- Closes the rear of a robot's forearm gear case, where two leads enter a hollow shaft that turns ±300°.
- Datum: the case's milled face and the shaft's axis.
- Three M6 threads on a 212 mm circle, 120° apart, one of them level with the shaft's axis, on the left seen from behind. They must be reachable from behind.
- A foam gasket lies between, 180 to 244 mm in diameter and 2 mm thick when squeezed.
- The shaft's end stands 4 mm out of the face, with a 66 mm bore.
- The leads, 14 and 10 mm thick, arrive from below, at right angles to the axis, and must turn into the shaft with a bend of about 55 mm radius.
- They pass a bought split gland, M40, 43 mm across flats, with a nut 46 across flats and 6 thick. A 26 mm plug must go through its hole beside the thicker lead.
- IP67, knocks in transport, 400 a year.

The leads' bend sets the size. The gland sits in the side wall, 44 mm above the rim, and the cap is 102 mm high, so the leads can turn through a right angle without touching the moving shaft's edge.

It is a round shell, sand cast over a core in A356. At 400 a year a pattern is cheap, and aluminium keeps a cover light to handle. Walls are about 7 mm, which casts soundly and stands knocks. The sides taper from 122 to 119 mm radius for the pattern.

The gland needs flat faces on a round wall. A 50 mm spot face outside and a cast flat inside leave 8 mm between seal and nut. The 40.5 mm hole passes plug and lead together: 26 + 14 = 40. The nut does not, as its thread leaves only 38.4 mm. So the thinner lead goes through the nut first, and the thicker one's 26 mm plug follows beside it: 26 + 10 = 36.

Three flutes in the wall let a key reach the screws from behind. Each screw clamps an 11 mm foot. The rim is turned, which gives the gasket a true face; the holes and the gland's spot face are milled.

CAD program (CadQuery, mm):

```python
"""Rear cap. The origin is on the shaft's axis, in the cap's rim, 2 mm behind the case's milled face; z points to the rear, y down."""

import cadquery as cq

CLEAR = {6: 6.6}  # ISO 273

STOCK = 3  # machining stock on castings
SKIM = STOCK + 1  # height of a facing cut
CAP_BOLTS = (212, (0, 120, 240))
CAP_GRIP = 11
CAP = [(0, -STOCK), (122, -STOCK), (119, 76, 12), (92, 96, 30), (0, 102)]
CAP_ROOM = [(0, -5), (115, -5), (112, 72, 8), (89, 89, 24), (0, 95)]
CAP_GLAND = (0, 116, 44)
CAP_GLAND_D = 40
CAP_GLAND_WALL = 8


def spun(corners):
    """Revolves a (radius, height) profile about z; a corner's third number is its radius."""
    points = [corner[:2] for corner in corners]
    profile = cq.Sketch().polygon(points + points[:1])
    for corner in corners:
        if len(corner) > 2:
            u, v, r = corner
            profile = profile.reset().vertices(cq.selectors.NearestToPointSelector((u, v, 0))).fillet(r)
    return cq.Workplane("XZ").placeSketch(profile.reset()).revolve(360, (0, 0, 0), (0, 1, 0))


def rear_cap_casting():
    def flute(angle, grow, z):
        r = CAP_BOLTS[0] / 2
        sections = []
        for height, half in ((z, 9 + grow), (110, 12 + grow)):
            section = cq.Sketch().rect(150 - r + half, 2 * half).vertices().fillet(half - 0.5).reset()
            sections.append(section.moved(cq.Location(cq.Vector((150 + r - half) / 2, 0, height))))
        return cq.Workplane("XY").placeSketch(*sections).loft().rotate((0, 0, 0), (0, 0, 1), angle)

    skin = spun(CAP)
    for angle in CAP_BOLTS[1]:
        skin = skin.cut(flute(angle, 0, CAP_GRIP + 2))

    # a flat for the gland's nut
    beyond = cq.Workplane("ZX", origin=(0, CAP_GLAND[1] - CAP_GLAND_WALL, 0)).rect(300, 300).extrude(20)
    room = spun(CAP_ROOM).cut(beyond)
    for angle in CAP_BOLTS[1]:
        room = room.cut(flute(angle, 6, -10))
    return skin, room


skin, room = rear_cap_casting()
rim = cq.Workplane("XY").circle(256 / 2).extrude(-SKIM)
cover = skin.cut(room).cut(rim)

# screws
cover = (
    cover.copyWorkplane(cq.Workplane("XY", origin=(0, 0, CAP_GRIP + 3)))
    .polarArray(CAP_BOLTS[0] / 2, 0, 360, len(CAP_BOLTS[1]))
    .cboreHole(CLEAR[6], 12, 3)
)

# gland
cover = (
    cover.copyWorkplane(cq.Workplane("ZX", origin=(0, CAP_GLAND[1] + 6, CAP_GLAND[2])))
    .pushPoints([(0, 0)])
    .cboreHole(CAP_GLAND_D + 0.5, 50, 6, depth=6 + CAP_GLAND_WALL + 0.5)
)

result = cover
```
